A mowing disc hangs under a robot on a motor shaft that points down, and this part joins the two. The shaft is 20 mm in diameter, with a 6 x 6 x 16 mm key. It has a 26 mm shoulder level with the hull's underside, ends 20 mm below it, and is tapped M8 there for a screw and end washer. The disc is 4 mm steel, 320 mm in diameter, and its underside must run 21 mm below the shoulder. Screw heads stand 8 mm down from the hull on a 108 mm circle, with 13 mm diameter. It turns at 3,000 rpm with up to 8 N m, also when braked, and a lost blade would pull sideways with 1.5 kN. Grass sap and water reach it, and the disc must come off from below. The yearly number is ten.

The hub must run true at 3,000 rpm, so I turn it from C45 with its bore, spigot and flange on one axis. Bare C45 would rust in sap and water, so it is zinc-plated.

It is 21 mm long, 1 mm more than the shaft. The end washer therefore presses on the hub, not on the shaft, and clamps it against the shoulder. The keyway reaches 12.8 mm from the axis, to the standard for a 20 mm shaft. At 8 N m the key's side carries 800 N, or about 32 MPa.

The lowest 4 mm is a 40 mm spigot that centres the disc and takes a lost blade's pull. Above it, an 80 mm flange 10 mm thick backs the disc, so that it can't wobble. Its rim stays 7.5 mm inside the hull's screw heads. Four M8 threads on a 60 mm circle take screws from below, so a worn disc comes off while the hub stays on the shaft.

The part in OpenSCAD (millimetres):

```openscad
// Cutter hub. z points up from the disc's underside, so the shaft's shoulder is at z = 21.

$fn = 96;

CUTTER_SHAFT = 20;
CUTTER_KEY = [16, 6, 6];
DISC_T = 4;
CUTTER_HUB_D = 40;
CUTTER_HUB_L = 21;
CUTTER_FLANGE_D = 80;
CUTTER_FLANGE_T = 10;
DISC_CIRCLE = 60;
CUTTER_KEYWAY_TO = CUTTER_SHAFT / 2 + 2.8;  // DIN 6885 key on a 20 shaft

edge = 0.5;
eps = 0.01;

// The (radius, z) section, with a lead-in on each proud corner and at each mouth of the bore.
module hub_profile() {
    bore_r = CUTTER_SHAFT / 2;
    hub_r = CUTTER_HUB_D / 2;
    flange_r = CUTTER_FLANGE_D / 2;
    flange_top = DISC_T + CUTTER_FLANGE_T;

    polygon([
        [hub_r - edge, 0],
        [hub_r, edge],
        [hub_r, DISC_T],
        [flange_r - edge, DISC_T],
        [flange_r, DISC_T + edge],
        [flange_r, flange_top - edge],
        [flange_r - edge, flange_top],
        [hub_r, flange_top],
        [hub_r, CUTTER_HUB_L - edge],
        [hub_r - edge, CUTTER_HUB_L],
        [bore_r + edge, CUTTER_HUB_L],
        [bore_r, CUTTER_HUB_L - edge],
        [bore_r, edge],
        [bore_r + edge, 0]
    ]);
}

module keyway(width, to, z0, z1) {
    translate([0, -width / 2, z0 - eps])
        cube([to, width, z1 - z0 + 2 * eps]);
}

module hub() {
    difference() {
        rotate_extrude() hub_profile();
        keyway(CUTTER_KEY[1], CUTTER_KEYWAY_TO, 0, CUTTER_HUB_L);
        for (a = [45 : 90 : 315])
            rotate([0, 0, a])
                translate([DISC_CIRCLE / 2, 0, -eps])
                    cylinder(d = 8, h = CUTTER_HUB_L + 2 * eps);  // tapped M8
    }
}

hub();
```
